Design the fixed body of a screwdriver-operated quarter-turn latch for an outdoor door, IP66. Depths are inward from the door's outer face.

- Door: 2 mm sheet with a 22.5 mm hole that has two flats 20.2 apart. Behind it, keep within 22 mm of the axis; a gasket begins there.
- Spindle: cap 20 mm across and 3 high, its top 6 mm outside the door; then 15.9 mm across to depth 3.1, with an O-ring of 1.5 mm cord in a 13.6 mm groove; then 11.9 mm. A wave washer, 0.9 high, sits under the 15.9 part.
- Cam: 4 mm thick, turns against your inner end, at depth 30. Its hub is cut back to 7.5 mm radius over 150°. Locked, with the door shut, its tongue points up, square to the door's two level flats, and the cut-back is centred below; it opens clockwise, seen from outside. You stop it after 90°, both ways.

The cam pulls with 160 N, and the user may apply 3 N m. Two per door, 1,600 a year.

Flats, bezel and stop lug are awkward to machine but easy to cast, so this is a zinc die casting. Thread, tail and bores are then turned, and it is chrome plated.

The bezel is 32 mm across and 6 high. A flat seal, 25 × 31 × 1.5 mm, lies under it. Inside the seal a shoulder lands on the door and sets a 1.2 mm gap, so the seal is squeezed by a fifth however hard the nut is turned.

The barrel is M22 × 1.5 with flats 20 apart, which key it in the door. The thread runs to depth 10; sheet, lock washer and thin nut need 6.5.

The 16 mm bore squeezes the O-ring by a fifth, 1.5 to 1.2 mm, and leaves 2 mm of wall at the flats. Its floor at depth 4 carries the wave washer.

A lug on the end spans 60°, so the cam's 150° cut-out gives 90° of turn. At 3 N m it takes about 345 N: 24 MPa in shear over some 14.6 mm² at its root, and about 65 MPa on the 5.3 mm² where the cam meets it.

The part in CadQuery (millimetres):

```python
"""Latch housing. Bored for the spindle's cap, O-ring and shank."""

import math
import cadquery as cq

DEPTH = 254  # from the back of the box to the front of its flange
SHEET = 2
NECK = 20  # the box's sealing lip stands this far in front of its flange
GASKET_SHUT = 6
DOOR_Z = DEPTH + NECK + GASKET_SHUT + SHEET  # the door's outer face when shut, from the back of the box
DIE_DRAFT = 1.5
LATCH_TURN = 90
BEZEL_D, BEZEL_H, BEZEL_EDGE = 32, 6, 1
BARREL_D, BARREL_PITCH, BARREL_AF, BARREL_THREAD, TAIL_D = 22, 1.5, 20, 10, 19
BARREL_L = DOOR_Z - DEPTH + SHEET  # with the door shut, the cam lies behind the box's flange
SEAL_BORE = 25
SEAL_GAP = 1.2
CAP_D, CAP_H, CAP_PLAY = 20, 3, 0.3  # the slotted head lands before the wave washer lies flat
HEAD_BORE = 16
HEAD_FLOOR = 4
SHANK_BORE = 12
LEAD_IN_L, EDGE_BREAK = 1, 0.4
SQUARE_L = 3.5
LUG_R = 7.9
LUG_ANGLE = 60


def taper(length):
    """What a zinc casting's wall leans in over this length."""
    return length * math.tan(math.radians(DIE_DRAFT))


def barrel_flats():
    """What the two flats take off the barrel; they key it in the door's cut-out."""
    flat = BARREL_AF / 2
    return (
        cq.Workplane("YZ")
        .polyline([(flat, 0), (BARREL_D, 0), (BARREL_D, BARREL_L), (flat - taper(BARREL_L) / 2, BARREL_L)])
        .close()
        .extrude(BARREL_D, both=True)
        .mirror("XZ", union=True)
    )


def housing_blank():
    """Its shoulder lies on the door at z = 0; the barrel is threaded M22 x 1.5, and a lug on the tail stops the cam. z runs inward and, with the door shut, y points down."""
    body = (
        cq.Workplane("XZ")
        .polyline([
            (0, -BEZEL_H), (BEZEL_D / 2 - taper(BEZEL_H - SEAL_GAP), -BEZEL_H), (BEZEL_D / 2, -SEAL_GAP),
            (SEAL_BORE / 2, -SEAL_GAP), (SEAL_BORE / 2, 0), (BARREL_D / 2, 0),
            (BARREL_D / 2, BARREL_THREAD), (TAIL_D / 2, BARREL_THREAD + BARREL_PITCH), (TAIL_D / 2, BARREL_L), (0, BARREL_L),
        ])
        .close()
        .revolve(360, (0, 0, 0), (0, 1, 0))
        .faces("<Z").edges().fillet(BEZEL_EDGE)
    )
    lean = taper(SQUARE_L)
    lug = (
        cq.Workplane("XZ")
        .polyline([
            (LUG_R, BARREL_L), (TAIL_D / 2, BARREL_L),
            (TAIL_D / 2 - lean, BARREL_L + SQUARE_L), (LUG_R + lean, BARREL_L + SQUARE_L),
        ])
        .close()
        .revolve(LUG_ANGLE, (0, 0, 0), (0, 1, 0))
        .rotate((0, 0, 0), (0, 0, 1), 90 + (LATCH_TURN - LUG_ANGLE) / 2)
    )
    return body.cut(barrel_flats()).union(lug)


cap_r, cap_floor, bore_r = CAP_D / 2 + CAP_PLAY, CAP_H + CAP_PLAY - BEZEL_H, HEAD_BORE / 2
bore = (
    cq.Workplane("XZ")
    .polyline([
        (0, -BEZEL_H), (cap_r, -BEZEL_H), (cap_r, cap_floor), (bore_r + EDGE_BREAK, cap_floor),
        (bore_r, cap_floor + LEAD_IN_L), (bore_r, HEAD_FLOOR),
        (SHANK_BORE / 2, HEAD_FLOOR), (SHANK_BORE / 2, BARREL_L), (0, BARREL_L),
    ])
    .close()
    .revolve(360, (0, 0, 0), (0, 1, 0))
)

result = housing_blank().cut(bore)
```
